- This part closes a hollow drone arm from below and forms the arm's lower hinge pivot.
- Datum: hinge axis, x toward the motor, z = 0 at the closed arm's underside.
- Body bearing below: 9.6 mm bore, z -3 to -0.8. A 15 N ring spring, 12.6 mm outside, fills z -0.8 to 0.
- Retainer under z -3: two 1.4 mm screws at x ±3.1, entering 3.8 mm; two keys 2.8 mm wide, within y ±2.6.
- Arm: rim at z 1.2. At the hinge its inside is 7.8 mm wide, centred on y -6.5, joined to a 9 mm round on the axis.
- Arm's screw posts, 3.2 mm across, end at z 2.1 at (4.2, -7.5), (30, -6.5), (66, -6.5).
- Motor at (96, -6.5): M1.6 x 4 screws on a 5 mm radius at 100°, 220°, 340°, through a seat whose underside is at z 2.7.
- Lamp lens, 11 x 4 mm, at (52, -6.5).
- Thrust: 0.86 N upward at the motor.
- 100,000 a year.

The thrust makes 0.86 x 96 = 83 N mm at the hinge, and this plate may have to pass all of it to the bearing. I mould plate and journal together in ABS, so no joint lies between them.

The journal is 9.4 mm across and 3 mm long, with 0.1 mm play a side and a 45° lead-in. Its end has a 3 x 6.8 mm keyway and two pilot holes for the retainer. Above it a pad stands 0.7 mm proud of the 1.2 mm plate and fits into the arm's root with a 0.1 mm gap. The pad locates the plate, so folding forces do not rest on the screws alone.

At the motor, three bosses reach up to the seat at z 2.7, and the motor's screws clamp plate and arm together. Their heads are sunk 1.7 mm. Cups round the other three screws take the arm's posts. The plate's edge leans in by 12° all round, and the lens has its own window.

The part in OpenSCAD (millimetres):

```openscad
// Rear right cover.

$fn = 96;
eps = 0.01;
CORNER_STEPS = 16; // segments in each rounded corner

WALL = 1.2;
DRAFT = 0.6; // degrees on ribs, bosses and deep walls
LEAN = 1; // degrees on shallow walls
EDGE_LEAN = 12; // degrees on the plate's edge
PLAY = 0.1; // a side, in journals and nests
SCREW_D = 1.4;
PILOT_D = 1.1;
CLEAR_D = 1.6;
BOSS_D = 3.2;
WELL_D = 3.1;

// the rear arm
SWEEP = 26;
LENGTH = 96;
OFFSET = 6.5;
ROOT_HALF = 6.3;
TIP_HALF = 4.9;
STEP = 18.5;

ARM_H = 7;
EYE_R = 6.3;
HEEL = 5;
POD_R = 9.4;
POD_BLEND = 5;
GUSSET_U = 10; // the eye runs out into the inner flank, without a notch
// the side walls are thick where the moment is greatest, and thin out between these two places
ROOT_WALL = 2.4;
ROOT_U = [22, 43];
EYE_WALL = 1.8;
JOURNAL_D = 9.4;
JOURNAL_H = 3;
KEYWAY = [6.8, 3];
SEAT_Z = 3.9;
// the arm's bosses nest in the cover, which so bears as its lower flange
WELL_TOP = 2.1;
COVER_PAD = 0.7;
NEST_D = 5.2;
NEST_H = 0.9;
COVER_SCREW_U = [4.2, 30, 66];
LIGHT_U = 52;
LENS_WINDOW = [11, 4];
DISC_SCREW_R = 3.1;
MOUNT_R = 5;
MOUNT_D = 1.6;
// the screws hold the cover too, and are turned clear of the leg that only a front cover has
MOUNT_TURN = 20;
MOUNT_WELL = [3.6, 1.7];

function polar(r, degrees) = [r * cos(degrees), r * sin(degrees)];
function unit(v) = v / norm(v);

function centred(size, at = [0, 0], r = 0) = [
    for (s = [[-1, -1], [1, -1], [1, 1], [-1, 1]])
        [at.x + s.x * size.x / 2, at.y + s.y * size.y / 2, r]
];

// Directions of the sides that come to and go from corner i.
function come(outline, i) =
    let (n = len(outline), a = outline[(i + n - 1) % n], b = outline[i])
    unit([b.x - a.x, b.y - a.y]);
function go(outline, i) = come(outline, (i + 1) % len(outline));

// An anticlockwise outline of [x, y, radius] corners with every side moved inward.
function inside(outline, by) = [
    for (i = [0 : len(outline) - 1])
        let (
            p = outline[i],
            c = come(outline, i),
            g = go(outline, i),
            shift = [-c.y - g.y, c.x + g.x] * by / (1 + c * g)
        )
        [p.x + shift.x, p.y + shift.y,
         p.z > 0 ? max(p.z - sign(cross(c, g)) * by, 0) : 0]
];

// One corner as points along its arc.
function corner(p, c, g) =
    p.z == 0 ? [[p.x, p.y]] :
    let (
        turn = atan2(cross(c, g), c * g),
        side = sign(turn),
        start = atan2(c.y, c.x),
        centre = [p.x, p.y] - c * p.z * tan(abs(turn) / 2) + side * p.z * [-c.y, c.x]
    )
    [for (k = [0 : CORNER_STEPS])
        let (a = start + turn * k / CORNER_STEPS)
        centre - side * p.z * [-sin(a), cos(a)]];

function rounded(outline) = [
    for (i = [0 : len(outline) - 1])
        each corner(outline[i], come(outline, i), go(outline, i))
];

// The outline at z0 extruded to z1, its sides leaning in by the draft angle.
module prism(outline, z0, z1, lean = 0) {
    foot = rounded(outline);
    end = rounded(inside(outline, abs(z1 - z0) * tan(lean)));
    low = z0 < z1 ? foot : end;
    high = z0 < z1 ? end : foot;
    n = len(low);
    polyhedron(
        points = concat(
            [for (p = low) [p.x, p.y, min(z0, z1)]],
            [for (p = high) [p.x, p.y, max(z0, z1)]]
        ),
        faces = concat(
            [[for (i = [0 : n - 1]) i]],
            [[for (i = [n - 1 : -1 : 0]) n + i]],
            [for (i = [0 : n - 1]) [i, n + i, n + (i + 1) % n]],
            [for (i = [0 : n - 1]) [i, n + (i + 1) % n, (i + 1) % n]]
        ),
        convexity = 6
    );
}

// Diameter d at z0, narrowing toward z1 by the draft angle.
module cone(at, d, z0, z1, lean = 0) {
    h = abs(z1 - z0);
    end = d / 2 - h * tan(lean);
    translate([at.x, at.y, min(z0, z1)])
        cylinder(h = h, r1 = z0 < z1 ? d / 2 : end, r2 = z0 < z1 ? end : d / 2);
}

module cones(spots, d, z0, z1, lean = 0) {
    for (at = spots) cone(at, d, z0, z1, lean);
}

// Drafted posts, of diameter d at their free end.
module bosses(spots, d, tip, root) {
    cones(spots, d, tip, root, -DRAFT);
}

// Holes for thread-forming screws, with a lead-in.
module pilots(spots, mouth, floor) {
    cones(spots, PILOT_D, mouth - eps, floor);
    cones(spots, SCREW_D + PLAY + 2 * eps, mouth - eps, mouth + 0.25, 45);
}

function half_width(u) = ROOT_HALF + (TIP_HALF - ROOT_HALF) * u / LENGTH;
function flank(u, side, r = 0) = [u, OFFSET + side * half_width(u), r];

motor_axis = [LENGTH, OFFSET];

// The first stands beside the hinge, against the outer wall; the wires pass on its other side.
cover_screws = [
    [COVER_SCREW_U[0], flank(COVER_SCREW_U[0], 1).y - ROOT_WALL - NEST_D / 2 - 2 * PLAY],
    [COVER_SCREW_U[1], OFFSET],
    [COVER_SCREW_U[2], OFFSET]
];

motor_screws = [for (a = [0, 120, 240]) motor_axis + polar(MOUNT_R, MOUNT_TURN + a)];

// The arm in plan: blended into the motor pod, with a heel that lies square to the body when it is open.
function beam() =
    let (
        n = polar(1, 180 - SWEEP),
        taper = (TIP_HALF - ROOT_HALF) / LENGTH,
        heel_u = (HEEL - n.y * (OFFSET + ROOT_HALF)) / (n.x + n.y * taper),
        neck = LENGTH - POD_R - 0.5,
        eye = polar(EYE_R - 0.3, -60)
    )
    [
        [eye.x, eye.y, 0],
        flank(GUSSET_U, -1),
        flank(neck, -1, POD_BLEND),
        [LENGTH - 3, OFFSET - (POD_R - 1.4), 0],
        [LENGTH - 3, OFFSET + (POD_R - 1.4), 0],
        flank(neck, 1, POD_BLEND),
        flank(heel_u, 1, 1.6),
        [HEEL * n.x, HEEL * n.y, 0]
    ];

// Beam, hinge eye and motor pod as one drafted body.
module arm_plan(z0, z1, lean) {
    prism(beam(), z0, z1, lean);
    cone([0, 0], 2 * EYE_R, z0, z1, lean);
    cone(motor_axis, 2 * POD_R, z0, z1, lean);
}

// What the root's thick side walls leave of the channel; further out it is wider than the arm.
module thick_walls(gap, z0) {
    walls = [
        [-EYE_R, ROOT_WALL],
        [ROOT_U[0], ROOT_WALL],
        [2 * ROOT_U[1] - ROOT_U[0], 2 * WALL - ROOT_WALL],
        [LENGTH + POD_R, -2 * POD_R]
    ];
    prism(concat(
        [for (i = [0 : 3]) [walls[i].x, OFFSET - (half_width(walls[i].x) - walls[i].y - gap), 0]],
        [for (i = [3 : -1 : 0]) [walls[i].x, OFFSET + (half_width(walls[i].x) - walls[i].y - gap), 0]]
    ), z0, ARM_H, LEAN);
}

// The inside of beam and hinge eye up to z = top, less a gap all round.
module channel(gap, top) {
    z0 = WALL - eps;
    intersection() {
        prism(inside(beam(), WALL + gap), z0, top, LEAN);
        thick_walls(gap, z0);
    }
    cone([0, 0], 2 * (EYE_R - EYE_WALL - gap), z0, top, LEAN);
}

// A hinge journal with its lead-in.
module journal() {
    r = JOURNAL_D / 2;
    rotate_extrude()
        polygon([
            [0, -JOURNAL_H], [r - 0.3, -JOURNAL_H], [r, 0.3 - JOURNAL_H],
            [r, eps], [0, eps]
        ]);
}

// The keyway and the two screw holes in a journal's end.
module disc_seat(end, through) {
    prism(centred([KEYWAY[1], KEYWAY[0]], r = 0.8), end - eps, through, DRAFT);
    pilots([[DISC_SCREW_R, 0], [-DISC_SCREW_R, 0]], end, through);
}

// The plate that closes an arm from below.
module arm_cover() {
    seat = SEAT_Z - WALL;
    difference() {
        union() {
            arm_plan(WALL, 0, EDGE_LEAN);
            bosses(motor_screws, MOUNT_WELL[0] + 1.8, seat, WALL - eps);
            // the journal stands on a pad, which fits into the arm's root
            intersection() {
                channel(PLAY, WALL + COVER_PAD);
                translate([-EYE_R, -20, 0]) cube([EYE_R + STEP, 40, ARM_H]);
            }
            journal();
            bosses(cover_screws, NEST_D, WELL_TOP + NEST_H, WALL - eps);
        }
        disc_seat(-JOURNAL_H, WALL + COVER_PAD + PLAY);
        cones(motor_screws, MOUNT_WELL[0], -eps, MOUNT_WELL[1]);
        cones(motor_screws, MOUNT_D + 2 * PLAY, -eps, seat + eps);
        cones(cover_screws, BOSS_D + PLAY, WELL_TOP, WELL_TOP + NEST_H + eps, -5);
        cones(cover_screws, WELL_D, -eps, WALL);
        cones(cover_screws, CLEAR_D, -eps, WELL_TOP + eps);
        prism(inside(centred(LENS_WINDOW, [LIGHT_U, OFFSET], 1), -PLAY), -eps, WALL + eps);
    }
}

mirror([0, 1, 0]) arm_cover();
```
